- Clamps a hub motor's fixed axle into its block, from below, so that the wheel can be taken out.
- Datum: the axle's centre line, along x.
- Axle: 16 mm with two flats 14 mm apart. The lower flat is 7.0 mm from the centre line, 7.75 mm wide.
- Block: aluminium, its face 30 mm along x and 84 mm across, 6.7 mm from the centre line. It has M5 threads 12 mm deep at x = ±7, y = ±18.
- The piece must come out downward through an opening 60 mm wide in y.
- Torque: the motor twists the axle with up to 15 N·m, in both directions.
- Surroundings: under the robot, near the floor, with dust.
- Yearly need: 600.

The axle's flat stands 0.3 mm proud of the block, so the cap bears on the axle alone and bends like a beam between its screws.

Four M5 screws at 2.5 N·m give about 2.5 kN each, 10 kN in all. On a flat 7.75 mm wide that resists 10,000 N × 3.9 mm = 39 N·m before the axle can rock, against 15 N·m.

Each screw pair pulls 5 kN at 18 mm from the middle, and half the flat's pressure acts about 2 mm out: 5,000 × 16 = 80,000 N·mm. A section 30 × 10 mm takes this at 160 MPa. At 8 mm it would be 250 MPa, over the yield of S235, so the plate is 10 mm.

The outline is 30 × 56 mm with 3 mm corners: as wide as the block, and 4 mm less than the opening. It is laser cut, the four 5.5 mm holes are drilled, and zinc plating protects it from rust.

The part in CadQuery (millimetres):

```python
"""Axle cap. Its face on the axle's flat is z = 0, 7 mm below the axle's centre line, and z points down. Its four screws are tightened to 2.5 N m."""

import cadquery as cq

BLOCK_W = 30
CAP_L, CAP_T, CAP_FIX = 56, 10, (7, 18)
CLEAR = {3: 3.4, 4: 4.5, 5: 5.5, 6: 6.6, 8: 9}  # ISO 273, medium
SIDES = (-1, 1)


def four(x, y, about=(0, 0)):
    return [(about[0] + i * x, about[1] + j * y) for j in SIDES for i in SIDES]


cap = (
    cq.Workplane("XY")
    .rect(BLOCK_W, CAP_L)
    .extrude(CAP_T)
    .edges("|Z")
    .fillet(3)
)
cap = (
    cap.faces(">Z")
    .workplane(origin=(0, 0, CAP_T))
    .pushPoints(four(*CAP_FIX))
    .hole(CLEAR[5])
)

result = cap
```
